This is the link between shoulder and elbow of a heavy robot, and it swings 70° either way from upright. Measure from the shoulder axis, with y along it and z toward the elbow. A reducer's output, 280 mm across with twelve M16 screws on a 226 mm circle, meets it at y = 90 and turns it with up to 12.2 kN m. From y = -45 inward it houses two ball bearings, 150 mm outside and 24 mm wide, for a crank on the same axis, whose beam turns up to 70° either way beside the hub and reaches in to y = -15. At z = 1,050 two taper roller bearings, 110 mm outside, sit flush with its outer faces at y = ±146; the elbow between them is 176 mm wide. Spring cylinders begin at y = ±152. A rod needs y = ±33 free behind x = -90. A 22 mm cable bundle runs inside from shoulder to elbow. Four 40 mm buffers on the frame end its swing: at y = ±122, two meet its front at z = 154 and two its back near z = 240. Four more, on its own back, stop the crank's counterweight at z = 595 and the elbow's tail at z = 660. A 10 mm gauge pin enters its side at x = 150, z = 214 to set it upright. The elbow presses along the link, toward the shoulder, with up to 95 kN. Build 400 a year.

The link is bent, twisted and pressed at once, and must hide a cable, so it is a closed hollow box that forks into two ears. Ductile iron, sand-cast on its side over one core, gives box, hub and ears in one piece. Hub and ears are then bored from both sides in one clamping, to keep the axes parallel.

The walls are 13 mm. At 300 mm above the shoulder the box measures about 232 x 276 mm, and 12.2 kN m causes about 15 MPa there. The elbow's 95 kN adds about 14 MPa, so stiffness governs.

The ears stand 190 mm apart, 7 mm clear of the elbow on each side. Each is 51 mm thick, enough for bearing, cage room and seal. The hub has a 3 mm deep pilot for the reducer and is cut away behind x = -90 for the rod, and around the bearings as far in as y = -9 for the crank's beam. A 39 mm wide slot in the hub and a 64 mm hole under the fork lead the cable through.

The part in build123d (millimetres):

```python
"""Lower arm."""

import math
from bisect import bisect
from functools import cache
from itertools import accumulate
from typing import NamedTuple
from build123d import *

X, Y, Z = Vector(1, 0, 0), Vector(0, 1, 0), Vector(0, 0, 1)
CUT = Mode.SUBTRACT
SIDES = (1, -1)  # far side, near side


def at(x, y, z, way=Z):
    """A place whose own z points along way."""
    across = Y if abs(way.X) > 1e-6 and abs(way.Y) < 1e-6 else X if abs(way.X) < 1e-6 else Z
    return Plane((x, y, z), across, way).location


def polar(radius, angle):
    return radius * math.cos(math.radians(angle)), radius * math.sin(math.radians(angle))


def circle(place, diameter, count, first=0):
    """Places on a bolt circle."""
    return [place * Pos(*polar(diameter / 2, first + 360 * k / count)) for k in range(count)]


def oblong(x0, x1, y0, y1, radius=0):
    return [(x0, y0, radius), (x1, y0, radius), (x1, y1, radius), (x0, y1, radius)]


class Screws(NamedTuple):
    """A set of screws. Each place lies on the mouth of the tapped hole, z toward the head, which bears grip above it."""
    places: list
    d: float
    length: float
    grip: float

    @property
    def depth(self):
        return self.length - self.grip + max(2, math.ceil(1.5 * PITCH[self.d]))

    def within(self, place):
        """The same set in the coordinates of a piece that stands at place."""
        return self._replace(places=[place.inverse() * p for p in self.places])

    def on(self, *places):
        return self._replace(places=[q * p for q in places for p in self.places])


class Ring(NamedTuple):
    """A bearing, seal, nut, bush or circlip."""
    bore: float
    outer: float
    width: float
    tight: float = 0.02

    @property
    def seat(self):
        """The bore that it is pressed into."""
        return self.outer - self.tight

    @property
    def shaft(self):
        """The shaft that it is pressed onto."""
        return self.bore + self.tight


class Key(NamedTuple):
    """A parallel key to DIN 6885, sunk so far into a shaft of diameter shaft."""
    shaft: float
    width: float
    height: float
    length: float
    sunk: float

    @property
    def floor(self):
        return self.shaft / 2 - self.sunk

    @property
    def roof(self):
        return self.floor + self.height + 0.3


class Motor(NamedTuple):
    """A servo motor with a square flange; the shaft's seat runs from collar to reach."""
    square: float
    length: float
    flange: float
    pilot: float
    pitch_circle: float
    screw: float
    shaft: float
    collar: float
    reach: float
    keyed: bool = True
    room: float = 0.86  # the stator's and the magnets' diameters, as fractions of the square
    magnets: float = 0.5
    stack: tuple = (-0.56, -0.24)  # stack, winding heads and brake, as fractions of the length
    head: float = 0.07
    brake: tuple = (-0.8, -0.67)

    @property
    def key(self):
        return {28: Key(28, 8, 7, 36, 4), 19: Key(19, 6, 6, 20, 3.5), 14: Key(14, 5, 5, 20, 3)}[self.shaft]

    def screws(self, length, under=0):
        """Its four flange screws; under is what else they clamp."""
        return Screws(circle(at(0, 0, under, -Z), self.pitch_circle, 4, 45), self.screw, length, self.flange + under)


class Reducer(NamedTuple):
    """A cycloidal reducer; z runs from the carrier's face toward the motor, the flange from z0 to z1."""
    carrier: float
    case: float
    flange: float
    z0: float
    z1: float
    length: float
    bore: float


LOWER_ARM = 1050
TUBE_RISE = 225
DRAFT = 1.5
STOCK = 4
LEAD_IN = 0.8
SHEET = 3
PITCH = {2.5: 0.45, 3: 0.5, 4: 0.7, 5: 0.8, 6: 1, 8: 1.25, 10: 1.5, 12: 1.75, 14: 1.5, 16: 2, 20: 2.5, 22: 1.5, 24: 3, 30: 1.5, 36: 2, 40: 1.5, 60: 2, 120: 2}
GAUGE = 10
GAUGE_DEPTH = 12
MOTOR_5 = Motor(112, 200, 10, 110, 130, 8, 19, 5, 30)
SHOULDER_REDUCER = Reducer(280, 320, 374, 90, 115, 123, 46)
FLOOR = 315
FLOOR_CAST = FLOOR + STOCK
REDUCER_FACE = 90
GAUGES = [at(150, 0, 214, Y), at(-354, 0, 34, -Y)]
REDUCER_AT = [at(0, s * REDUCER_FACE, 0, Y * s) for s in SIDES]
CARRIER_SCREWS = Screws(circle(at(0, 0, 0), 226, 12, 15), 16, 130, 105)
UPRIGHT = Plane((0, 0, 0), Z, Y)
ARM_ROWS = [(182, -70, 172, -138, 138, 5, 0), (300, -60, 172, -138, 138, 5, 0), (550, -58, 148, -132, 132, 4.5, 0), (800, -58, 114, -136, 136, 4.5, 0), (950, -76, 94, -143, 143, 5, 0), (1136, -86, 86, -143, 143, 6, 0)]
ARM_WALL = 13
ARM_ROOM_ROWS = [*ARM_ROWS[:3], (765, -58, 119, -135, 135, 4.5, 0)]
HUB, HUB_SPLIT, HUB_FACE = 350, -45, REDUCER_FACE + 3
HUB_WEB = [(-165, 20, 15), (-48, 260, 15), (160, 260, 15), (168, 20, 15)]
THROAT_FLOOR, THROAT_HOLE = 770, 64
ARM_THROAT = [(-160, THROAT_FLOOR), (55, THROAT_FLOOR, 15), (85, 900, 12), (200, 900), (200, 1200), (-160, 1200)]
EAR_IN, EAR_OUT, EAR_BOSS = 95, 146, 150
EAR_AT = [at(0, s * EAR_OUT, LOWER_ARM, Y * s) for s in SIDES]
CABLE_FAN = [(-26, 230), (-26, 160, 20), (-95, 60, 15), (-230, 110), (-230, -230), (230, -230), (230, -130), (122, -45, 20), (118, 125, 30), (70, 160, 20), (70, 230)]
CABLE_FAN_Y, HUB_CORE = (9, 48), 136
ROD_RELIEF, BEAM_GAP = oblong(-230, -90, -230, 190), 6
BEAM_RELIEF = [(-230, 240), (-72, 240), (-72, 110, 20), (-112, 45, 60), (-112, -112, 110), (45, -112, 60), (230, -56), (230, -230), (-230, -230)]
CRANK_BEARING, ELBOW_BEARING, ELBOW_SEAL = Ring(100, 150, 24), Ring(60, 110, 23.75, 0.05), Ring(60, 80, 8)
ELBOW_ABUTMENT = Ring(0, 96, 4)  # room for the cage behind the cup
BUFFER_BAR, BUFFER_FACE, BUFFER_PAD = oblong(-67, -30, 565, 695, 8), -61, oblong(-110, 110, 560, 700)
STRIKER, STRIKER_HALF = oblong(122, 174, 132, 236, 8), 140  # meets the frame's front buffers
ARM_BUFFERS = Screws([at(BUFFER_FACE, s * y, z, -X) for y, z in ((75, 595), (50, 660)) for s in SIDES], 10, 20, 0)  # the counterweight meets the lower pair as the arms fold, the elbow's tail the upper as they stretch
ARM_HOLES = Screws([at(50, s * 140, z, Y * s) for z in (330, 690) for s in SIDES], 10, 28, 0)  # for added equipment
BEAM_INNER = -15  # the rod pulls beside the beam, which therefore reaches in past the hub's face
FORK_GAP = 33
CASE_FLOOR = -268
CASE_REAR = -345
GEAR_CASE = at(CASE_FLOOR, 0, TUBE_RISE, -X)
CASE_DEPTH = CASE_FLOOR - CASE_REAR
COVER_4_AT = GEAR_CASE * Pos(0, 0, CASE_DEPTH)
COVER_4_BOSS = 44
BULKHEAD = -282
BEVEL_FLANGE = 20
MOTOR_5_AT = at(BULKHEAD - BEVEL_FLANGE, 0, 0, X)
MAIN_BUNDLE = 30
ARM_BUNDLE = 22
BRACKET_SCREWS = Screws([at(64, s * 12, 0) for s in SIDES], 6, 12, SHEET)
BRACKETS = {"frame": Pos(MAIN_BUNDLE / 2, 0, FLOOR_CAST), "throat": Rot(0, 0, 90) * Pos(ARM_BUNDLE / 2, 0, THROAT_FLOOR), "rear": COVER_4_AT * Rot(0, 0, -90) * Pos(12, 0, COVER_4_BOSS),
            "wrist": MOTOR_5_AT * at(24, 0, -MOTOR_5.length, -Z) * Rot(0, 0, 180)}


def outline(points, place=Plane.XY):
    """A sketch through corners (x, y) or (x, y, radius)."""
    corners, runs = [Vector(p[0], p[1]) for p in points], []
    for k, p in enumerate(points):
        here = corners[k]
        a, b = (corners[k - 1] - here).normalized(), (corners[(k + 1) % len(points)] - here).normalized()
        if len(p) < 3 or not p[2]:
            runs.append([here])
            continue
        half = math.radians(a.get_angle(b)) / 2
        back = p[2] / math.tan(half)
        runs.append([here + a * back, here + (a + b).normalized() * (p[2] / math.sin(half) - p[2]), here + b * back])
    if sum(a.cross(b).Z for a, b in zip(corners, corners[1:] + corners[:1])) < 0:
        runs = [run[::-1] for run in runs[::-1]]
    edges = []
    for run, following in zip(runs, runs[1:] + runs[:1]):
        edges += [Edge.make_three_point_arc(*run)] if len(run) > 1 else []
        edges += [Edge.make_line(run[-1], following[0])] if (run[-1] - following[0]).length > 1e-6 else []
    return place * Face(Wire(edges))


def side_plane(y):
    """Sketch plane for a side view: x along, z up."""
    return Plane.XZ.offset(-y)


def spin(section, place=Location(), mode=Mode.ADD):
    """Revolves a section (radius, z) about the z of place."""
    revolve(place * outline(section, Plane.XZ), Axis(place), mode=mode)


def prism(points, place, z0, z1, mode=Mode.ADD):
    extrude(outline(points, place * Pos(0, 0, z0)), z1 - z0, dir=Plane(place).z_dir, mode=mode)


def across(points, y0, y1, mode=Mode.ADD, place=Location()):
    """Extrudes a side view from y0 to y1."""
    prism(points, place * Plane.XZ.location, -y0, -y1, mode)


def rounds(places, diameter, z0, z1, mode=CUT):
    """A plain bore, or with Mode.ADD a boss, at each place."""
    with Locations(*[p * Pos(0, 0, (z0 + z1) / 2) for p in (places if isinstance(places, list) else [places])]):
        Cylinder(diameter / 2, abs(z1 - z0), mode=mode)


def seat(place, diameter, depth):
    """A bored seat under the face at place, with a lead-in."""
    r = diameter / 2
    spin([(0, 0), (r + LEAD_IN, 0), (r, -LEAD_IN), (r, -depth), (0, -depth)], place, CUT)


def drum(place, diameter, z0, z1, edge=6):
    """A cast drum that is widest at its parting, z = 0."""
    r, lean = diameter / 2, math.tan(math.radians(DRAFT))
    spin([(0, z0), (r + z0 * lean, z0, edge), (r, 0), (r - z1 * lean, z1, edge), (0, z1)], place)


def pad(points, place, height, edge=0, draft=DRAFT):
    """A cast pad: the outline rises with draft to a rounded edge."""
    way = Plane(place).z_dir * math.copysign(1, height)
    with BuildPart() as part:
        face = outline(points, place)
        extrude(face if height > 0 else -face, abs(height), dir=way, taper=draft)
        if edge:
            fillet(part.faces().sort_by(Axis((0, 0, 0), way))[-1].edges(), edge)
    return part.part


def slab(points, y0, y1, edge=0, parting=0):
    """A cast body from its side view, with draft both ways from the parting."""
    with BuildPart() as part:
        add([pad(points, side_plane(parting).location, parting - y, edge) for y in (y0, y1)])
    return part.part


def tapped(screws, through=0):
    """Tapped holes; blind ones are drilled three pitches deeper."""
    r, core = screws.d / 2, (screws.d - PITCH[screws.d]) / 2
    floor = screws.depth + 3 * PITCH[screws.d]
    section = [(r, -through), (0, -through)] if through else [(r, -screws.depth), (core, -screws.depth), (core, -floor), (0, -floor - core * math.tan(math.radians(20)))]
    with BuildPart() as hole:
        spin([(0, 0), (r, 0), *section])
    add([p * hole.part for p in screws.places], mode=CUT)


def reamed(places, d, depth):
    """Blind reamed holes, here for the gauge pin."""
    for place in places:
        spin([(0, 0), (d / 2, 0), (d / 2, -depth), (0, -depth - d / 2 * math.tan(math.radians(31)))], place, CUT)


def rib(x, y0, y1, z0, z1, n, mid, slope, side):
    """The outline across X at x: y0 to y1 wide at height mid, z0 to z1 high. n: 2 an ellipse, 3 full, 6 nearly square; (above, below) if they differ. Both halves lean in from mid by slope, the draft."""
    y, half, edges = (y0 + y1) / 2, (y1 - y0) / 2, []
    for high, power in zip((z1 - mid, z0 - mid), n if isinstance(n, tuple) else (n, n)):
        if abs(high) < 1e-6:
            edges.append(Edge.make_line((x, y1, mid), (x, y0, mid)))
            continue
        lean = min(slope * abs(high), 0.6 * half)
        turns = [k * math.pi / 400 for k in range(401)]
        rise = [abs(math.sin(t)) ** (2 / power) if 0 < k < 400 else 0 for k, t in enumerate(turns)]
        fine = [Vector(x, y + (half - lean * r) * math.copysign(abs(math.cos(t)) ** (2 / power), math.cos(t)), mid + high * r) for t, r in zip(turns, rise)]
        run = [0, *accumulate((b - a).length for a, b in zip(fine, fine[1:]))]
        spots = [(bisect(run, s := run[-1] * k / 12) - 1, s) for k in range(1, 12)]
        points = [fine[0], *(fine[i] + (fine[i + 1] - fine[i]) * ((s - run[i]) / (run[i + 1] - run[i])) for i, s in spots), fine[-1]]
        ways = [Vector(0, -lean, way * high).normalized() * (run[-1] / 12) for way in (1, -1)]
        edges.append(Edge.make_spline(points, ways, parameters=list(range(13)), scale=False))
    return Wire([edges[side < 0], Edge.make_line((x, y0, mid), (x, y1, mid))] if side else edges)


def rounded(s, depth, how):
    """Rows that close the end s over depth: a "dome", a barrel about "y" or "z" (which narrows at its tip, for draft), or "flat" with an edge of that radius."""
    x, y0, y1, z0, z1, n, mid = s
    y, out = (y0 + y1) / 2, []
    for f in (0.12, 0.2, 0.3, 0.4, 0.5, 0.6, 0.7, 0.8, 0.87, 0.93, 0.97, 0.99, 1):
        fy, fz = {"dome": (f, f), "y": (1, f), "z": (f, 1 - (1 - f) ** 4 * 1.3), "flat": (1, 1)}[how]
        edge = abs(depth) * (1 - f) * (how == "flat")
        out.append((x + depth * (1 - math.sqrt(1 - f * f)), y + (y0 - y) * fy + edge, y + (y1 - y) * fy - edge, mid + (z0 - mid) * fz + edge, mid + (z1 - mid) * fz - edge, n, mid))
    return out


def even(rows):
    """Rows at even steps, on curves that pass through the given ones and never overshoot them: a loft through uneven sections bulges."""
    flat = [(*r[:5], *(r[5] if isinstance(r[5], tuple) else (r[5], r[5])), r[6]) for r in rows]
    steps = [math.hypot(b[0] - a[0], max(abs(v - u) for u, v in zip(a[1:5], b[1:5]))) for a, b in zip(flat, flat[1:])]
    rates = [[(v - u) / h for u, v in zip(a, b)] for a, b, h in zip(flat, flat[1:], steps)]
    slopes = [rates[0], *([2 * p * q / (p + q) if p * q > 0 else 0 for p, q in zip(a, b)] for a, b in zip(rates, rates[1:])), rates[-1]]
    out, count = [], min(max(round(sum(steps) / 15), 20), 40)
    for i in range(count):
        s, k = i * sum(steps) / (count - 1), 0
        while k < len(steps) - 1 and s > steps[k]:
            s, k = s - steps[k], k + 1
        t, h = s / steps[k], steps[k]
        r = [(1 + 2 * t) * (1 - t) ** 2 * a + t * (1 - t) ** 2 * h * p + t * t * (3 - 2 * t) * b + t * t * (t - 1) * h * q for a, b, p, q in zip(flat[k], flat[k + 1], slopes[k], slopes[k + 1])]
        out.append((*r[:5], (r[5], r[6]), r[7]))
    return out


def laid(rows, wall, start, end, past):
    rows = [(*r[:5], r[5] if len(r) > 5 else 2.5, r[6] if len(r) > 6 else (r[3] + r[4]) / 2) for r in rows]
    if wall:
        slope = lambda k, i: (rows[min(k + 1, len(rows) - 1)][i] - rows[max(k - 1, 0)][i]) / (rows[min(k + 1, len(rows) - 1)][0] - rows[max(k - 1, 0)][0])
        rows = [(r[0], *(r[i] + wall * math.hypot(1, slope(k, i)) * (1 if i % 2 else -1) for i in range(1, 5)), *r[5:]) for k, r in enumerate(rows)]
    for way, how in ((1, start), (-1, end)):
        first, rest = (rows[0], rows[1:]) if way > 0 else (rows[-1], rows[-2::-1])
        first = (first[0] + way * (wall if how else -past * bool(wall)), *first[1:])
        rows = ((rounded(first, way * max(how[0] - wall, 1), how[1]) if how else [first]) + rest)[::way]
    return even(rows)


def body(rows, wall=0.0, start=None, end=None, side=0, past=1.0, draft=1.5, plane=Plane.XY):
    """A smooth solid along X through rows (x, y0, y1, z0, z1, n, mid); n and mid may be left off; mid = z0 (a flat bottom) is for solid bodies with square or dome ends only.
    start, end: (depth, "dome", "y", "z" or "flat") closes that end inside the first or last x, round or with an edge radius, and the next row lies further in than depth; None cuts it square and leaves it open.
    With wall: the room inside, which runs past an open end. side: 1 or -1 gives only what lies above or below mid; a room then reaches 1 past it, so that a half shell is the one less the other. plane: where X, Y and Z lie."""
    rows = [(*r[:6], r[6] - side * bool(wall)) for r in laid(rows, wall, start, end, past)]
    near = [(rows[max(k - 1, 0)], rows[min(k + 1, len(rows) - 1)]) for k in range(len(rows))]
    steep = [min(math.hypot(1, max(abs(b[1] - a[1]), abs(b[2] - a[2])) / (b[0] - a[0])), 4) for a, b in near]
    return Solid.make_loft([plane * rib(*r, math.tan(math.radians(draft)) * s, side) for r, s in zip(rows, steep)])


def faced(place, diameter, stock=20):
    """Takes the casting's stock off above place."""
    rounds(place, diameter, 0, stock)


@cache
def lower_arm_skin():
    with BuildPart() as part:
        drum(at(0, 0, 0, Y), HUB, HUB_SPLIT - STOCK, HUB_FACE + STOCK)
        add(slab(HUB_WEB, HUB_SPLIT + 3, HUB_FACE - 4, 10))
        add(body(ARM_ROWS, start=(25, "flat"), end=(86, "z"), plane=UPRIGHT))
        drum(at(0, 0, LOWER_ARM, Y), EAR_BOSS, -EAR_OUT - STOCK, EAR_OUT + STOCK, 3)
        add(slab(BUFFER_BAR, -105, 105, 4))
        add(slab(STRIKER, -STRIKER_HALF, STRIKER_HALF, 4))
    return part.part


@cache
def lower_arm_room():
    with BuildPart() as part:
        add(body(ARM_ROOM_ROWS, ARM_WALL, start=(35, "flat"), end=(35, "flat"), plane=UPRIGHT))
        across(CABLE_FAN, *CABLE_FAN_Y)
        across(ROD_RELIEF, HUB_SPLIT - 10, FORK_GAP)
        across(BEAM_RELIEF, HUB_SPLIT - 10, BEAM_INNER + BEAM_GAP)
        rounds(at(0, 0, 0, Y), HUB_CORE, -80, CABLE_FAN_Y[0] + 1, Mode.ADD)
        rounds(Location(), THROAT_HOLE, THROAT_FLOOR - 60, THROAT_FLOOR + 1, Mode.ADD)
        across(ARM_THROAT, -EAR_IN, EAR_IN)
    return part.part


with BuildPart() as part:
    add(lower_arm_skin())
    add(lower_arm_room(), mode=CUT)
    faced(at(0, HUB_FACE, 0, Y), HUB + 4, STOCK)
    faced(at(0, HUB_SPLIT, 0, -Y), HUB + 4, STOCK)
    seat(at(0, HUB_FACE, 0, Y), SHOULDER_REDUCER.carrier, HUB_FACE - REDUCER_FACE)
    seat(at(0, HUB_SPLIT, 0, -Y), CRANK_BEARING.seat, 2 * CRANK_BEARING.width)
    tapped(CARRIER_SCREWS.on(REDUCER_AT[0]))
    rounds(EAR_AT, EAR_BOSS + 4, 0, STOCK)
    rounds(EAR_AT, ELBOW_SEAL.outer, EAR_IN - EAR_OUT, 0)
    for place in EAR_AT:
        seat(place, ELBOW_BEARING.seat, ELBOW_BEARING.width)
    rounds(EAR_AT, ELBOW_ABUTMENT.outer, -ELBOW_BEARING.width - ELBOW_ABUTMENT.width, 0)
    reamed([GAUGES[0] * Pos(0, 0, STRIKER_HALF)], GAUGE, GAUGE_DEPTH)
    prism(BUFFER_PAD, at(BUFFER_FACE, 0, 0, X), -10, 0, CUT)
    tapped(ARM_BUFFERS, 32)
    tapped(ARM_HOLES, ARM_HOLES.length)
    tapped(BRACKET_SCREWS.on(BRACKETS["throat"]))

result = part.part
```
